Two upright members, 300 mm apart inside, are the backbone of a tracked dumper's chassis. Design one; we need 800 a year. Positions are (forward, up) in mm from a datum at ground level.

- Cross tubes pass at (-9, 190), 152.4 x 50.8, and at (367, 190), 101.6 x 50.8.
- The engine deck's underside is at 380, from -570 to -190. Square 38.1 tubes lie across at -36 and 700, their tops also at 380.
- The gearbox enters from below: 56 mm axle tube at (-212, 190), M10 bolts at (-330, 165) and (-160, 225).
- M16 platform pin at (-625, 150); 31.75 guard tube at (-572, 235).
- Right side only: M16 clutch pin (-450, 175), 19 mm shaft (-498, 258), 72 mm hose bundle (-120, 312), and an upright 22 mm socket at 100, from 333 to 395.

The lift cylinder puts up to 15.7 kN into each side through the front cross tube. Its lower eye is at (385, 247); when the lift is down, it pushes forward and 31 degrees downward there. Stay 100 mm off the ground.

Everything here crosses one plane, so a flat plate does the job: 6.35 mm S355, laser cut, welded and powder coated. The right side's holes are cut in both plates, so one blank serves both sides.

The cross tubes pass through windows 2 mm larger than themselves, 154.4 x 52.8 and 103.6 x 52.8, and are welded all round. Mill tolerance is about 1%, so a 152.4 mm tube may come 1.5 mm oversize, and would not go into a window only 0.3 mm larger. A tube of nominal size, centred in the welding jig, leaves a gap of 1 mm all round, which the weld bridges.

At the front tube, 15.7 kN over a 305 mm seam is about 52 N/mm. The cylinder's line also passes 59 mm from the tube's middle, and this twist of 0.92 kNm on each side adds 920,000 / (2 x 101.6 x 50.8) = 89 N/mm. Together they make 141 N/mm at most, or 35 N/mm² in a weld with a 4 mm throat, which is light.

The axle tube needs a slot open at the bottom, since the gearbox comes from below. It is 58 mm wide and leaves 161 mm of plate above it. The top edge steps down 38.1 mm at -55, so the square tubes lie on it level with the deck's underside.

A rear ear gives the platform pin 22 mm of plate from its centre. A small hump at 100 backs the socket, and a shallow notch in the rear edge seats the guard tube. The hose hole is 88 mm, which leaves room for rubber edging. The lower edge stays at 120 mm.

The part in CadQuery (millimetres):

```python
"""Chassis side."""

from math import asin, atan2, cos, degrees, dist, radians, sin
import cadquery as cq

T6 = 6.35


def polar(start, length, angle):
    return start[0] + length * cos(radians(angle)), start[1] + length * sin(radians(angle))


def bearing_to(a, b):
    return degrees(atan2(b[1] - a[1], b[0] - a[0]))


SPROCKET, IDLER = (-212, 190), (613, 190)
CHASSIS_TOP = 380
CHASSIS_REAR = -560
REAR_BEAM, FRONT_BEAM, BEARER = (152.4, 50.8, 4.76), (101.6, 50.8, 4.76), (38.1, 38.1, 3.175)
REAR_BEAM_Y, FRONT_BEAM_Y, BEAM_Z = -9, 367, IDLER[1]
HOSE_HOLE = (-120, 312)
HOSE_HOLE_D = 88
HOOP_D = 31.75
HOOP_REAR = (CHASSIS_REAR - 12, 235)
GEARBOX_BOLTS = [(-330, 165), (-160, 225)]
CLUTCH_PIVOT = (-450, 175)
RANGE = (-498, 258)
RANGE_SHAFT = 19.05
RAIL = (28.575, 57.15, 4.76)  # the lift's channel rail, which lies on the square tubes: flange, web, wall. Only the web's height is used here
LOW_REAR = -55
FOOT = (810, CHASSIS_TOP + RAIL[1] / 2)
LOCK = (100, FOOT[1] - 14)  # the top of the upright socket
PIN_HOLE = 16.5
STEP = (-625, 150)


def outline(corners, t):
    """A plate, t thick about the YZ plane, from corners (a, b) or (a, b, radius)."""
    body = cq.Workplane("YZ").polyline([c[:2] for c in corners]).close().extrude(t / 2, both=True)
    for a, b, r in [c for c in corners if len(c) == 3]:
        body = body.edges("|X").edges(cq.selectors.NearestToPointSelector((0, a, b))).fillet(r)
    return body


y, z = SPROCKET
result = outline([(CHASSIS_REAR, CHASSIS_TOP), (CHASSIS_REAR, 185), (STEP[0] - 22, STEP[1] + 22, 18), (STEP[0] - 22, STEP[1] - 22, 20),
                  (y - 29, 120), (y - 29, z + 29, 28), (y + 29, z + 29, 28), (y + 29, 120), (470, 120, 60), (790, 325), (790, CHASSIS_TOP - BEARER[1]),
                  (LOW_REAR, CHASSIS_TOP - BEARER[1]), (LOW_REAR, CHASSIS_TOP)], T6)

# the hump that backs the upright socket: a round top with tangent flanks
socket, corner = (LOCK[0], LOCK[1] - 24), (LOCK[0] + 45, 335)
touch = bearing_to(corner, socket) - degrees(asin(18 / dist(corner, socket))) - 90
result = result.union(
    cq.Workplane("YZ")
    .moveTo(LOCK[0] - 45, 335)
    .lineTo(*corner)
    .lineTo(*polar(socket, 18, touch))
    .threePointArc(polar(socket, 18, 90), polar(socket, 18, 180 - touch))
    .close()
    .extrude(T6 / 2, both=True)
)

# the cross tubes' windows, 2 mm larger than the tubes, which may come 1% oversize
for at, (w, h, wall) in ((REAR_BEAM_Y, REAR_BEAM), (FRONT_BEAM_Y, FRONT_BEAM)):
    beam = cq.Workplane("YZ", origin=(0, at, BEAM_Z)).box(w + 2, h + 2, 2 * T6)
    result = result.cut(beam.edges("|X").fillet(1.5 * wall + 1))

for a, b, d in [(*HOOP_REAR, HOOP_D + 0.3), (*STEP, PIN_HOLE), (*CLUTCH_PIVOT, PIN_HOLE), (*RANGE, RANGE_SHAFT + 1.5),
                (*HOSE_HOLE, HOSE_HOLE_D), *[(*p, 11) for p in GEARBOX_BOLTS]]:
    result = result.cut(cq.Workplane("YZ").moveTo(a, b).circle(d / 2).extrude(T6, both=True))
```
